Under an unmanned aircraft's right wing, a fairing must cover the joint between wing and tail boom and fill the gap in the trailing edge between two moving flaps; 12 are needed a year, and it carries air loads only. From the centre of the boom's front end, x aft and z up, the boom is 100 mm across from x 0 aft and slides out rearward; its socket's 98 mm collar lies from x -26 to -2, with an M8 cap screw driven from below at x -14; a front fairing of 53 mm radius joins on at x -304. The wing has a NACA 4418 section, here of 432 mm chord with its leading edge at x -516, z 9, and its skins end at x -182. It divides at the boom: the centre wing ends 5 mm inboard of the boom's centre, and the outer panel starts 5 mm outboard and slides on and off sideways. The flaps hinge on a line at x -174, z 19, end 62 mm to each side of the boom, have a nose radius of 15.5 mm and a trailing edge 90 mm behind the hinge, and one flap's 4 mm hinge wire must draw out past the boom.

This shape blends a tube, a wing surface and a piece of trailing edge. A mould for it would never pay at 12 a year, so I sinter it in PA12.

The tube has a 2.2 mm wall and grows from 53 to 54 mm radius. That leaves 1.8 mm round the boom, which slides out without touching, and the fairing laps its front end by 14 mm so that no gap faces the wind there. The wing's own shape is cut out of the upper side, which gives a close seat. Glue goes on the centre wing only, as the outer panel must slide free.

Over the wing the tube's wall starts at x -254, where its inside has met the upper skin. If it started further aft, at x -232, its inside would still stand up to 3.8 mm above the skin, and this slot, 39 mm wide, would face the wind.

On both sides the tube carries a narrow fixed stub with the flaps' section, 120 mm across in all. Each stops 2 mm short of its flap, which moves freely. A 16 mm hole underneath admits the bolt's 13 mm head, and a 5 mm bore along the hinge line lets the wire out.

CAD program (FreeCAD, mm):

```python
"""Right boom sleeve, in the aircraft's coordinates: x aft from the nose, y toward the right wing, z up from the runway.
The centre of the boom's front end lies at (1904, 905, 674)."""

import math
import FreeCAD as App
import Part
from FreeCAD import Vector

BOND = 0.1
WING_Y0, WING_Y1 = 160, 2400
WING_LE0, WING_LE1, WING_TE, WING_CUT = 1290, 1585, 1820, 1722
WING_Z, WING_TOP, WING_BOTTOM = 683, 710.5, 675.5
WING_THICK, WING_CAMBER = 0.18, 0.04  # NACA 4418
WING_HINGE, WING_HINGE_Z, WING_NOSE, WING_DROOP = 1730, 693, 15.5, 3
BOOM_Y = 905
FLAP_END, FLAPERON_START = 843, 967
EDGE_RADIUS = 0.8
WIRE = 4
BOOM_X, BOOM_END_X, BOOM_TOP = 1904, 3720, 724
BOOM_D = 100
BOOM_END_D = 58
BOOM_LENGTH = BOOM_END_X - BOOM_X
BOOM_RISE = math.degrees(math.atan((BOOM_D - BOOM_END_D) / 2 / BOOM_LENGTH))  # keeps the top line level
SOCKET_COLLAR_LENGTH = 24
SLEEVE_ROWS = [(1384, 5), (1400, 20), (1440, 35), (1530, 49), (1640, 54), (1918, 54)]  # x, radius
SLEEVE_SPLIT = 1600  # x of the joint with the front fairing, split to suit the printer's length


def polar(radius, degrees):
    return radius * math.cos(math.radians(degrees)), radius * math.sin(math.radians(degrees))


def steps(start, end, count):
    return [start + (end - start) * k / count for k in range(count + 1)]


def row_at(rows, x):
    """The sizes at x, on a smooth curve through the rows."""
    k = min(max(sum(r[0] <= x for r in rows) - 1, 0), len(rows) - 2)
    a, b = rows[k], rows[k + 1]
    h = b[0] - a[0]
    t = (x - a[0]) / h

    def slope(n, i):
        before, here, after = rows[max(n - 1, 0)], rows[n], rows[min(n + 1, len(rows) - 1)]
        if here is before or here is after:
            return (after[i] - before[i]) / (after[0] - before[0])
        p, q = (here[i] - before[i]) / (here[0] - before[0]), (after[i] - here[i]) / (after[0] - here[0])
        return 2 * p * q / (p + q) if p * q > 0 else 0

    return [(1 + 2 * t) * (1 - t) ** 2 * a[i] + t * (1 - t) ** 2 * h * slope(k, i) + t * t * (3 - 2 * t) * b[i] + t * t * (t - 1) * h * slope(k + 1, i) for i in range(1, len(a))]


def aerofoil(u, chord, thick, camber, face):
    """Height of the upper (1) or lower (-1) face of a four-digit NACA section, at the share u of its chord."""
    half = 5 * thick * (0.2969 * math.sqrt(u) - 0.126 * u - 0.3516 * u ** 2 + 0.2843 * u ** 3 - 0.1015 * u ** 4)
    line = camber * ((0.8 * u - u * u) / 0.16 if u < 0.4 else (0.2 + 0.8 * u - u * u) / 0.36)
    return chord * (line + face * half)


def panel_point(y, t, face, inset=0):
    """x and z on a skin; t runs from 0 at the leading edge to 1 at the cove."""
    def on_rib(le, t):
        chord, reach = WING_TE - le, WING_CUT - le

        def height(u):
            return WING_Z + aerofoil(u * reach / chord, chord, WING_THICK, WING_CAMBER, face)

        end_height = WING_TOP if face > 0 else WING_BOTTOM
        return Vector(le + reach * t * t, height(t * t) + (end_height - height(1)) * t ** 4, 0)

    def inside(le):
        if t == 0:
            return Vector(le + inset, WING_Z, 0)
        way = on_rib(le, t + 0.001) - on_rib(le, t - 0.001)
        way.normalize()
        normal = Vector(0, -1 / way.x, 0) if t == 1 else Vector(way.y, -way.x, 0)
        return on_rib(le, t) + normal * (face * inset)

    share = (y - WING_Y0) / (WING_Y1 - WING_Y0)
    point = inside(WING_LE0) * (1 - share) + inside(WING_LE1) * share
    return point.x, point.y


def panel_wire(y, inset=0, at=None):
    place = y if at is None else at
    edges, ends = [], []
    for face in (1, -1):
        points = [Vector(x, place, z) for x, z in (panel_point(y, t, face, inset) for t in steps(0, 1, 16))]
        curve = Part.BSplineCurve()
        curve.interpolate(Points=points, Parameters=[float(k) for k in range(17)])
        edges.append(curve.toShape())
        ends.append(points[-1])
    return Part.Wire([edges[0], Part.makeLine(ends[0], ends[1]), edges[1]])


def wedge_angle():
    return math.degrees(math.asin((WING_NOSE - EDGE_RADIUS) / (WING_TE - WING_HINGE - EDGE_RADIUS)))


def wedge():
    """A control surface's section about its hinge: a round nose and two straight faces."""
    angle = wedge_angle()
    reach = WING_TE - WING_HINGE - EDGE_RADIUS
    front, rear = polar(WING_NOSE, 90 - angle), polar(EDGE_RADIUS, 90 - angle)
    front_top, front_bottom = Vector(front[0], 0, front[1]), Vector(front[0], 0, -front[1])
    rear_top, rear_bottom = Vector(reach + rear[0], 0, rear[1]), Vector(reach + rear[0], 0, -rear[1])
    return Part.Face(Part.Wire([
        Part.Arc(front_top, Vector(-WING_NOSE, 0, 0), front_bottom).toShape(),
        Part.makeLine(front_bottom, rear_bottom),
        Part.Arc(rear_bottom, Vector(reach + EDGE_RADIUS, 0, 0), rear_top).toShape(),
        Part.makeLine(rear_top, front_top),
    ]))


SOCKET_FACE = -2  # the ferrule's shoulder lies between socket and boom
CROSS_BOLT_Z = SOCKET_FACE - SOCKET_COLLAR_LENGTH / 2


def sleeve_body(start, end, inset=0):
    """The fairing that carries a boom's line forward under the wing."""
    curved = SLEEVE_ROWS[-2][0]
    points = [Vector(x, row_at(SLEEVE_ROWS, x)[0] - inset, 0) for x in (start + (curved - start) * t ** 1.6 for t in steps(0, 1, 12))]
    curve = Part.BSplineCurve()
    curve.interpolate(points)
    lines = Part.makePolygon([points[-1], Vector(end, points[-1].y, 0), Vector(end, 0, 0), Vector(start, 0, 0), points[0]])
    profile = Part.Face(Part.Wire([curve.toShape()] + lines.Edges))
    body = profile.revolve(Vector(0, 0, 0), Vector(1, 0, 0), 360)
    body.Placement = App.Placement(Vector(0, BOOM_Y, BOOM_TOP - BOOM_D / 2), App.Rotation(Vector(1, 0, 0), -70))
    return body


def wing_at_boom():
    """The room that the wing needs beside a boom, with the outer panel sliding on."""
    return Part.makeLoft([panel_wire(BOOM_Y - 70, -BOND), panel_wire(BOOM_Y, -BOND), panel_wire(BOOM_Y, -BOND, at=BOOM_Y + 70)], True, True)


end = SLEEVE_ROWS[-1][0]

# the fixed trailing edge beside the boom
section = wedge()
section.Placement = App.Placement(Vector(WING_HINGE, FLAP_END + 2, WING_HINGE_Z), App.Rotation(Vector(0, 1, 0), WING_DROOP))
stub = section.extrude(Vector(0, FLAPERON_START - FLAP_END - 4, 0))

sleeve = sleeve_body(SLEEVE_SPLIT, end).fuse(stub).removeSplitter()
sleeve = sleeve.cut(sleeve_body(SLEEVE_SPLIT - 2, end + 2, 2.2))
sleeve = sleeve.cut(wing_at_boom())

# over the wing the wall starts where its inside has met the skin
sleeve = sleeve.cut(Part.makeBox(150, 200, 800 - (WING_Z + 10), Vector(1500, 800, WING_Z + 10)))

# the cross bolt, square to the boom's axis
cos_rise, sin_rise = polar(1, BOOM_RISE)
aft, up = Vector(cos_rise, 0, sin_rise), Vector(-sin_rise, 0, cos_rise)
boom_front = Vector(BOOM_X, BOOM_Y, BOOM_TOP - BOOM_D / 2)
sleeve = sleeve.cut(Part.makeCylinder(16 / 2, 30, boom_front + up * -40 + aft * CROSS_BOLT_Z, up * -1))

# the flap wire's way out
sleeve = sleeve.cut(Part.makeCylinder((WIRE + 1) / 2, FLAPERON_START - FLAP_END, Vector(WING_HINGE, FLAP_END, WING_HINGE_Z), Vector(0, 1, 0)))

result = sleeve.removeSplitter()
Part.show(result)
```
